- Lines the front end wall and half the back wall of a robot's cargo room. 300 a year.
- Datum: inner corner of a welded tube frame, true to 1 mm. x runs along the end wall to the door, y along the back wall, z up from the floor tubes.
- Floor tubes, 25 mm wide with corners of 3 mm radius, pass under the end wall at x 69, 409 and 475.5.
- M4 threads, end wall: x 169 and 269 at z 115 and 455; x 451.5 (hinges) at z 60, 92, 420, 452, 780 and 812. Back wall: y 290 at z 75, 335, 615 and 835.
- Cover screws with 15 mm washers go in through the end wall at x 49 and 389, z 115 and 455.
- A like lining meets it at y 303. Posts behind the back wall end at y 0 and begin at y 278.
- Ceiling: z 870. Door's back: x 491.
- A tray slides out along the walls below z 31.
- Two shelf rails, 295 N each, on the end wall.
- Hands reach in; wiped with disinfectant.

Disinfectant and hands call for stainless 304 with no sharp edge at the door. I laser cut 1 mm sheet and bend it to an L, 866 mm high, so the room's corner has no joint.

The rails' 590 N goes down the end wall into the floor tubes. If only two of them bear, each on the 19 mm between its rounded corners, that is 590 / (2 x 19 x 1) = 16 MPa. The tall back wall is stiffened by an 18 mm flange turned back at top and foot, between the posts.

The frame is only true to 1 mm, so every M4 hole is 7 mm and floats 1.5 mm each way. The back edge stops 1.5 mm short of the middle, which leaves a 3 mm joint for silicone. Four 18 mm holes pass the cover screws with their washers.

The door edge is hemmed into the room. The hem starts 35 mm up, so the tray slides out beneath it. Left plain, the lowest 35 mm of the door edge and the hem's lower end would be bare cuts, just where hands draw out the tray. The hem's long edge would be a bare cut too, and it faces the back wall, so a hand drawn out along the end wall runs against it. On the flat blank all three are one stepped edge. I have it rounded to 0.3 mm on both faces before bending, while a tool still reaches both, and the drawing calls for it. The program draws it square, so that the blank can be unfolded from the model.

CAD program (build123d, mm):

```python
"""Liner."""

from functools import cache
from build123d import *

BODY_X = 270
DECK_Z = 380
TUBE = 25
DOOR_POST = 50
FLOAT_HOLE = 7  # an M4 screw with a large washer floats 1.5 each way: the frame is welded to within 1
FRAME_X0, FRAME_X1, FRAME_Y, FRAME_Z1 = -264, 249, 328, 1302
ROOM_X0, ROOM_Y = FRAME_X0 + TUBE, FRAME_Y - TUBE
FRAME_Z = (FRAME_Z1 + DECK_Z) / 2
CROSS_X = (FRAME_X1 - DOOR_POST + ROOM_X0) / 2
RAIL_ZS = (DECK_Z + TUBE / 2, 520, 860, FRAME_Z1 - TUBE / 2)
CROSS_SCREW_X = 50
BOSS_X = 170
FLOOR_Z, CEILING_Z = DECK_Z + TUBE, FRAME_Z1 - TUBE
LINER_T, LINER_H, LINER_GAP = 1, 866, 3  # the liner's halves seat on their own rails; the gap between them takes up the frame's error, and is filled with silicone
BACK_SCREW_Y = 13
BACK_SCREW_ZS = (480, 740, 1020, 1240)
LINER_FLANGE, LINER_FLANGE_YS, RELIEF = 18, (38, 294), 2  # stiffens the back wall's upper and lower edge
HEM_LEG, JAMB_X, JAMB_Z = 4, 245, 440  # a hem's leg in thicknesses; where the liner's hem begins, over the tray
DOOR_T = 18
DOOR_X = BODY_X - DOOR_T
HINGE_ZS = (-360, 0, 360)
HINGE_BACK = 39.5
HINGE_SCREWS = 32


def front(y):
    """The upright plane y ahead of the middle, seen from the front."""
    return Plane.XZ.offset(y)


def folded(path, t, r):
    """The section of a sheet of thickness t that follows the middle line path, bent to an inner radius r."""
    path = [Vector(p) for p in path]
    ways = [(b - a).normalized() for a, b in zip(path, path[1:])]
    pairs = list(zip([ways[0], *ways], [*ways, ways[-1]]))
    mitres = [Vector(-a.Y - b.Y, a.X + b.X) * (t / 2 / (1 + a.dot(b))) for a, b in pairs]
    corners = [p - m for p, m in zip(path, mitres)] + [p + m for p, m in zip(path, mitres)][::-1]
    with BuildSketch() as section:
        Polygon(*corners, align=None)
        for p, m, (a, b) in list(zip(path, mitres, pairs))[1:-1]:
            inward = m if a.cross(b).Z > 0 else -m
            fillet(section.vertices().sort_by_distance(p - inward)[0], r + t)
            fillet(section.vertices().sort_by_distance(p + inward)[0], r)
    return section.sketch


def hem(end, heading, side, t):
    """The section of an open hem at the end of a sheet's middle line, turned back to the left (side 1) or the right (-1) round a radius of one thickness."""
    with BuildSketch() as section:
        with Locations((0, side * 1.5 * t)):
            Circle(2 * t)
            Circle(t, mode=Mode.SUBTRACT)
        split(bisect_by=Plane.YZ)
        with Locations((0, side * 3 * t)):
            Rectangle(HEM_LEG * t, t, align=(Align.MAX, Align.CENTER))
    return Pos(*end) * Rot(0, 0, heading) * section.sketch


def grid(xs, ys):
    return [(x, y) for x in xs for y in ys]


def pair(v):
    return (-v, v)


def shifted(centre, points):
    return [(centre[0] + x, centre[1] + y) for x, y in points]


def holes(points, d):
    """Round holes in a sketch."""
    with BuildSketch() as pattern:
        with Locations(*points):
            Circle(d / 2)
    return pattern.sketch


HINGE_SCREW_ZS = [z + k for z in HINGE_ZS for k in pair(HINGE_SCREWS / 2)]
LINER_SCREWS_AT = grid([CROSS_X + x for x in pair(CROSS_SCREW_X)], RAIL_ZS[1:3])
BOSSES_AT = grid([CROSS_X + x for x in pair(BOSS_X)], RAIL_ZS[1:])
LARGE_WASHER = {4: (12, 4.3, 1.6), 5: (15, 5.3, 1)}  # outside, bore, thickness


@cache
def make_liner():
    """The front end of the cargo room and half of its back, standing on z = 0, the top of the floor tubes.

    x and y count from the robot's middle: the frame's inner corner lies at x = -239, y = -303. The heights among the constants count from the ground, 405 below the part's z = 0, but HINGE_ZS from the frame's middle, FRAME_Z.
    """
    x, y, (near, far), edge = ROOM_X0 + LINER_T / 2, LINER_T / 2 - ROOM_Y, LINER_FLANGE_YS, LINER_T / 2
    with BuildPart() as liner:
        extrude(folded([(x, -LINER_GAP / 2), (x, y), (JAMB_X, y)], LINER_T, 2 * LINER_T), amount=LINER_H)
        # the hem's long edge, its lower end and the door edge below it are drawn square; they are rounded to 0.3 on both faces of the flat blank
        extrude(Pos(Z=LINER_H) * hem((JAMB_X, y), 0, 1, LINER_T), amount=FLOOR_Z + LINER_H - JAMB_Z, dir=(0, 0, -1))
        with Locations(*[(x, -(near + far) / 2, z) for z in (0, LINER_H)]):
            Box(2 * LINER_T, far - near + 2 * RELIEF, 8 * LINER_T, mode=Mode.SUBTRACT)
        flanges = folded([(ROOM_X0 - LINER_FLANGE, edge), (x, edge), (x, LINER_H - edge), (ROOM_X0 - LINER_FLANGE, LINER_H - edge)], LINER_T, 2 * LINER_T)
        extrude(front(near) * flanges, amount=far - near, dir=(0, -1, 0))
        extrude(Plane.YZ * holes(grid([-BACK_SCREW_Y], [z - FLOOR_Z for z in BACK_SCREW_ZS]), FLOAT_HOLE), amount=ROOM_X0, mode=Mode.SUBTRACT)
        for points, d in ((LINER_SCREWS_AT + grid([DOOR_X - HINGE_BACK], [FRAME_Z + z for z in HINGE_SCREW_ZS]), FLOAT_HOLE), ([p for p in BOSSES_AT if p[1] < CEILING_Z], LARGE_WASHER[5][0] + 3)):
            extrude(Plane.XZ * holes(shifted((0, -FLOOR_Z), points), d), amount=FRAME_Y, mode=Mode.SUBTRACT)
    return liner.part


result = make_liner()
```
